The flange is the rotating half of a robot arm's roll joint. A micro servo turns it, and the wrist is mounted on it. Datum: roll axis, z = 0 on the wrist shell's end face, z toward the servo.

- Bearing 17 × 26 × 5 mm, inner ring from z = 2.3 to 7.3. Its face may be touched up to 19.6 mm.
- The fixed cap round the bearing starts at z = 0.8 and has a 23.6 mm opening.
- Servo horn: a 19 mm disc against the bearing, four 2.2 mm screws on an 11.6 mm circle, a central rim of 5.8 mm. The servo's centre screw is driven from the wrist side.
- Wrist shell: socket 26.2 mm across and 7 deep, with a flat 11.1 from the axis on the +x side; 2.2 mm screws enter from ±y at z = −3.5.
- Torque: 0.18 N m held, 0.54 at stall.
- The inner ring must have no play.

Build rate: 50 a year.

The servo's horn can do the clamping. The spigot ends at z = 7.1, 0.2 mm short of the ring's face, and the 19 mm horn overlaps the 17 mm bore. Its four screws therefore pull the ring against a 19.6 mm collar. At stall each of them sees 540 / (4 × 5.8) = 23 N.

The spigot is 16.9 mm across, line to line once printed. A 6 mm bore runs right through. It centres the horn's rim and lets a driver reach the servo's screw.

On the other side a 26 mm plug, 7 mm long, fills the shell's socket. One flat sets the angle and carries torque, so the two side screws mainly keep the wrist from pulling off.

It prints in PLA in fine layers, plug down and spigot up. Both round fits then lie in the plane where the printer is most accurate.

The model, in CadQuery:

```python
"""Roll flange. Runs in the roll bearing; its plug, with one flat, takes the wrist shell."""

import math
import cadquery as cq

LEAD_IN, BREAK = 0.5, 0.3  # chamfers of seats and spigots, and of small holes and edges on the bed
SNUG = 0.1  # on a bearing's seat or spigot and a horn's pocket: it prints line to line, and the screws draw it home without play
CLAMP = 0.2  # left open beside a bearing's ring, so that the screws squeeze the ring
SMALL_DISC_PCD = 11.6
SMALL_BEARING_BORE, SMALL_BEARING_WIDTH = 17, 5
SMALL_COLLAR_D = 19.6  # touches one ring only
SMALL_LIP = 1.5  # what covers the outer ring
ST22_PILOT = 1.7
PILOT_DEPTH = 9
SMALL_GAP, SMALL_BORE, SMALL_PILOT_DEPTH = 0.8, 6, 6
ROLL_PLUG_D = 26
ROLL_PLUG_H = 7
ROLL_FLAT = 11

SMALL_COLLAR = SMALL_GAP + SMALL_LIP
SPIGOT_L = SMALL_COLLAR + SMALL_BEARING_WIDTH - CLAMP


def roll_plug():
    r = ROLL_PLUG_D / 2
    y = math.sqrt(r**2 - ROLL_FLAT**2)
    return (
        cq.Workplane("XY")
        .moveTo(ROLL_FLAT, -y)
        .lineTo(ROLL_FLAT, y)
        .threePointArc((-r, 0), (ROLL_FLAT, -y))
        .close()
        .extrude(-ROLL_PLUG_H)
        .faces("<Z")
        .edges()
        .chamfer(LEAD_IN)
    )


def small_spigot():
    """Collar and spigot for a 6803 bearing. The horn that is screwed to its end overlaps the inner ring and clamps it against the collar."""
    return (
        cq.Workplane("XY")
        .circle(SMALL_COLLAR_D / 2)
        .extrude(SMALL_COLLAR)
        .faces(">Z")
        .workplane()
        .circle((SMALL_BEARING_BORE - SNUG) / 2)
        .extrude(SPIGOT_L - SMALL_COLLAR)
        .faces(">Z")
        .edges()
        .chamfer(LEAD_IN)
    )


def small_horn_holes(body):
    """The way to a horn's centre screw, and the pilot holes for its four."""
    return (
        body.faces(">Z")
        .workplane(origin=(0, 0, 0))
        .cskHole(SMALL_BORE, SMALL_BORE + 2 * BREAK, 90)
        .faces(">Z")
        .workplane(origin=(0, 0, 0))
        .polarArray(SMALL_DISC_PCD / 2, 45, 360, 4)
        .hole(ST22_PILOT, SMALL_PILOT_DEPTH)
    )


flange = small_horn_holes(roll_plug().union(small_spigot()))

side_pilot = (
    cq.Workplane("XZ", origin=(0, ROLL_PLUG_D / 2, -ROLL_PLUG_H / 2))
    .circle(ST22_PILOT / 2)
    .extrude(PILOT_DEPTH - 1.5)
)
flange = flange.cut(side_pilot).cut(side_pilot.mirror("XZ"))

result = flange
```
